- Lifts a quarter of an 84 g toy aircraft, turning anticlockwise seen from above.
- Datum: the rotor axis and the top end of its shaft, z up.
- Shaft: steel, 1.2 over a straight knurl, end chamfered 0.2.
- Below it: a gear 9.6 across with its top at z −6.1, on the same shaft, which shifts at about 120 N; a pinion 4.4 across, 6.4 off the axis, with its top at z −5.1; and struts whose tops rise to z −3.9 at radius 30.
- Around it: a fixed ring of radius 38.5.
- Hover: 21 g at 10,300 rpm with 1.8 mN m. Full throttle: about 12,500 rpm.
- Changed at home without tools, and hits furniture.
- 200,000 a year.

Low power in hover asks for the largest disc the ring allows. I take 71 mm, which leaves just under 3 mm at the tips. PP bends in a knock instead of snapping, and moulds cheaply.

Three blades are about 9 mm wide at a third of the radius and under 6 mm at the tip. Their pitch falls from about 33° near the hub to about 16° at the tip, because the tip moves faster. Measured upright, they are 0.95 mm thick in the middle and 0.6 mm at the edges.

The hub stops on the shaft's end, which leaves 0.5 mm over the gear. It grips only 1.2 mm of knurl with a 1.11 mm bore and slides over the rest at 1.25 mm. I estimate 30 N, to be tested: a hand can manage it, the gear stays put, and lift is only 0.3 N. A recess in the top keeps the wall there to 1.1 mm.

The model, in build123d:

```python
"""Propeller CCW. The origin lies on the rotor axis, 34.3 below the shaft's top end; z is up."""

import math
from copy import deepcopy
from functools import cache
from build123d import *

DRAFT = 1
HIGH = 66
GEAR_Z = 26.2
GEAR_FACE = 2
LOWER_BUSH_Z = 18.5
SHAFT_L = 16
END_PLAY = 0.2
SHAFT_Z = LOWER_BUSH_Z - END_PLAY
HUB_BORE = 1.11
PROP_Z, PROP_TOP, HUB_D, HUB_RING_D, HUB_RING_H, RECESS_D, RECESS_DEPTH = GEAR_Z + GEAR_FACE + 0.5, 38, 4.5, 5.2, 2.6, 3, 2
BLADES = 3
BLADE_PLAN = [(1.2, 1.5), (1.2, -1.1), (9.1, -8.1), (35.3, -5.6), (35.8, 0.2)]
BLADE_ROWS = [(0, 1.4, 37.2, 9.8, 7.1), (9, 1, 37, 8.9, 5.8), (22, 0.5, 36.6, 7.2, 3.5), (38, 0, 36, 5.2, 1.3)]  # r, leading edge y and z, chord, drop
BLADE_T, BLADE_EDGE_T, BLADE_CAMBER = 0.95, 0.6, 0.3
PROP_GRIP, PROP_GUIDE = 1.2, 1.25  # the hub grips only this length of knurl, with 30 N against the gear's 120 N, and slides over the rest
PIP_D, PIP_H, PIP_R = 1.6, 0.25, 12  # pips mark only the clockwise propeller, this one's mirror image; this one has none


def lean(height, angle=DRAFT):
    return height * math.tan(math.radians(angle))


def turned(profile, x=0, y=0):
    """A polygon in r and z, revolved about the upright through x, y."""
    return Pos(x, y) * Solid.revolve(Face(Wire.make_polygon([(r, 0, z) for r, z in profile])), 360, Axis.Z)


def cone(x, y, d0, z0, d1, z1):
    return turned([(0, z0), (d0 / 2, z0), (d1 / 2, z1), (0, z1)], x, y)


def under_grid(grid, depth=50):
    """All that lies under a smooth surface through rows of points."""
    return Solid.extrude(Face.make_surface_from_array_of_points(grid, tol=0.05, min_deg=3, max_deg=3), (0, 0, -depth))


def sunk(shape, depth):
    return Pos(0, 0, -depth) * deepcopy(shape)


def common(a, b):
    return Part(a.intersect(b).solids())


def blade_sheet(side):
    """All that lies under a blade's upper face (1), middle (0) or lower face (-1)."""
    chordwise = [-0.25, 0, 0.25, 0.5, 0.75, 1, 1.25]
    thick = lambda f: BLADE_EDGE_T + (BLADE_T - BLADE_EDGE_T) * 4 * f * (1 - f)
    return under_grid([[Vector(r, y - f * chord, z - drop * f * (1 - BLADE_CAMBER + BLADE_CAMBER * f) + side * thick(f) / 2) for f in chordwise]
                       for r, y, z, chord, drop in BLADE_ROWS], 20)


@cache
def propeller_form(pips):
    """An anticlockwise propeller."""
    with BuildPart() as blade:
        with BuildSketch(Plane.XY.offset(PROP_Z)) as plan:
            Polygon(*BLADE_PLAN, align=None)
            fillet(plan.vertices().sort_by(Axis.X)[-1], 2)
            fillet(plan.vertices().filter_by(lambda v: v.Y < -5), 0.8)
        extrude(amount=12)
        add(blade_sheet(1), mode=Mode.INTERSECT)
        add(blade_sheet(-1), mode=Mode.SUBTRACT)
        if pips:
            add(common(cone(PIP_R, -3, PIP_D, PROP_Z, PIP_D, PROP_TOP), blade_sheet(0)) - sunk(blade_sheet(-1), PIP_H))
    ring_z, bore_top = PROP_TOP - HUB_RING_H, SHAFT_Z + SHAFT_L  # the hub stops on the shaft's end
    grip_z = bore_top - 0.2 - PROP_GRIP
    with BuildPart() as propeller:
        with BuildSketch(Plane.XZ) as hub:
            Polygon((PROP_GUIDE / 2 + 0.3, PROP_Z), (HUB_D / 2 - lean(ring_z - PROP_Z), PROP_Z), (HUB_D / 2, ring_z - 0.3), (HUB_RING_D / 2, ring_z),
                    (HUB_RING_D / 2, PROP_TOP), (RECESS_D / 2, PROP_TOP), (RECESS_D / 2, PROP_TOP - RECESS_DEPTH), (0, PROP_TOP - RECESS_DEPTH),
                    (0, bore_top), (HUB_BORE / 2, bore_top), (HUB_BORE / 2, grip_z), (PROP_GUIDE / 2, grip_z - 0.2), (PROP_GUIDE / 2, PROP_Z + 0.3), align=None)
            fillet(hub.vertices().group_by(Axis.Y)[-1], 0.35)
        revolve(axis=Axis.Z)
        with PolarLocations(0, BLADES):
            add(blade.part - cone(0, 0, RECESS_D + 0.8, PROP_Z, RECESS_D + 0.8, HIGH))
    return propeller.part


with BuildPart() as propeller:
    add(propeller_form(pips=False))

result = propeller.part
```
